The first gear of a small servo sits on the motor shaft. Datum: its end toward the motor, on the axis.

- Shaft: Ø1.02 mm where the gear sits, with six knurl ridges to Ø1.07 over about 1 mm. The gear must not slip on it.
- It drives a 43-tooth nylon wheel at 5.375:1, with axes 6.12 mm apart. That wheel has module 0.24, 20 degrees, profile shift −0.6 and tip diameter 10.54. It is already thinned by 0.04 mm for backlash, and lies from 0.2 to 1.1 mm above the datum.
- Room: a bore of Ø3.98 mm. The motor's boss ends 0.1 mm below the datum and the roof is at 1.25 mm.

It turns at up to 19,000 rpm and sees 1.97 mN m at stall, greased. 200,000 a year.

The ratio gives 8 teeth. Unshifted, 8 teeth at 20 degrees would be undercut; they need a shift of at least 0.53, and I use 0.6, which also matches the wheel's −0.6.

The tooth load is small: 1.97 mN m / 0.96 mm = 2 N. So nylon will do, and at this volume it is moulded. The hub is the tight spot. Between the 1.0 mm bore and the tooth roots only 0.29 mm is left, so I choose unfilled PA6, which flows into thin walls more easily than a glass-filled grade and gives a little when pressed on.

The bore is 0.02 mm tight on the shaft, and the knurl bites into it to carry the torque. A 0.1 mm lead-in starts the press. At 1.15 mm long, the pinion covers the wheel's full face and stays 0.1 mm under the roof.

CAD program (build123d, mm):

```python
"""Motor pinion."""

import math
from typing import NamedTuple
from build123d import *

class Teeth(NamedTuple):
    """Involute spur teeth, formed in the mould."""

    module: float
    pressure_angle: float
    count: int
    shift: float
    tip_r: float
    root_r: float
    backlash: float = 0.0


def involute(angle):
    return math.tan(angle) - angle


def mesh(module, pressure_angle, counts, centres, shift, tips, clearance):
    """A pinion with this shift, and the wheel that runs with it at these centres."""
    pressure = math.radians(pressure_angle)
    working = math.acos(module * sum(counts) / 2 * math.cos(pressure) / centres)
    both_shifts = sum(counts) * (involute(working) - involute(pressure)) / (2 * math.tan(pressure))
    return (
        Teeth(module, pressure_angle, counts[0], shift, tips[0], centres - tips[1] - clearance),
        Teeth(module, pressure_angle, counts[1], both_shifts - shift, tips[1], centres - tips[0] - clearance, BACKLASH),
    )


BACKLASH = 0.04
MOTOR_CENTRES = 6.12
MOTOR_PINION, WHEEL_1 = mesh(0.24, 20, (8, 43), MOTOR_CENTRES, shift=0.6, tips=(1.31, 5.27), clearance=0.06)
LEAD_IN = 0.3
SEAT_MOUTH_H = 0.2
END_CHAMFER = 0.1  # the bore's lead-in
MOTOR_PINION_H = 1.15
MOTOR_SHAFT_D = 1.0
ON_FLOOR = (Align.CENTER, Align.CENTER, Align.MIN)


def polar(radius, angle):
    return Vector(radius * math.cos(angle), radius * math.sin(angle))


def all_round(edges, count):
    """The face inside one tooth's edges, repeated round the axis."""
    with BuildSketch() as outline:
        make_face([edge.rotate(Axis.Z, 360 * k / count) for k in range(count) for edge in edges])
    return outline.sketch


def gear_outline(teeth):
    """The first tooth points to +x; each root is one arc, tangent to both flanks."""
    pressure = math.radians(teeth.pressure_angle)
    pitch_r, half_pitch = teeth.module * teeth.count / 2, math.pi / teeth.count
    base_r = pitch_r * math.cos(pressure)
    thickness = teeth.module * (math.pi / 2 + 2 * teeth.shift * math.tan(pressure)) - teeth.backlash

    def half_tooth(radius):
        return thickness / (2 * pitch_r) + involute(pressure) - involute(math.acos(min(base_r / radius, 1)))

    def root_arc(centre_r):
        """For an arc about this point of the gap: its radius, and where it meets the flank, which is radial inside the base circle."""
        gap = half_pitch - half_tooth(base_r)
        if centre_r * math.cos(gap) <= base_r:
            return centre_r * math.sin(gap), centre_r * math.cos(gap)
        radius = base_r * (half_pitch - half_tooth(centre_r))
        return radius, math.hypot(base_r, math.sqrt(centre_r**2 - base_r**2) - radius)

    centre_r = teeth.root_r
    for _ in range(40):
        centre_r = teeth.root_r + root_arc(centre_r)[0]
    foot_r = root_arc(centre_r)[1]
    start_r = max(base_r, foot_r)
    radii = [start_r + (teeth.tip_r - start_r) * part for part in (0, 0.1, 0.3, 0.6, 1)]
    foot = half_tooth(start_r)
    rising, falling = ([polar(r, side * half_tooth(r)) for r in radii] for side in (-1, 1))
    with BuildLine() as tooth:
        for side, flank in ((-1, rising), (1, falling)):
            Spline(*flank)
            if foot_r < base_r:
                Line(polar(foot_r, side * foot), flank[0])
        ThreePointArc(rising[-1], polar(teeth.tip_r, 0), falling[-1])
        ThreePointArc(polar(foot_r, foot), polar(teeth.root_r, half_pitch), polar(foot_r, 2 * half_pitch - foot))
    return all_round(tooth.edges(), teeth.count)


def gear_bore(diameter, mouth, top, lead_in=LEAD_IN):
    """A bore with a lead-in at its lower end."""
    with BuildPart() as bore:
        with Locations((0, 0, mouth)):
            Cylinder(diameter / 2, top - mouth, align=ON_FLOOR)
            Cone(diameter / 2 + lead_in, diameter / 2, min(lead_in, SEAT_MOUTH_H), align=ON_FLOOR)
    return bore.part


with BuildPart() as pinion:
    extrude(gear_outline(MOTOR_PINION), MOTOR_PINION_H)
    add(gear_bore(MOTOR_SHAFT_D, 0, MOTOR_PINION_H, END_CHAMFER), mode=Mode.SUBTRACT)

result = pinion.part
```
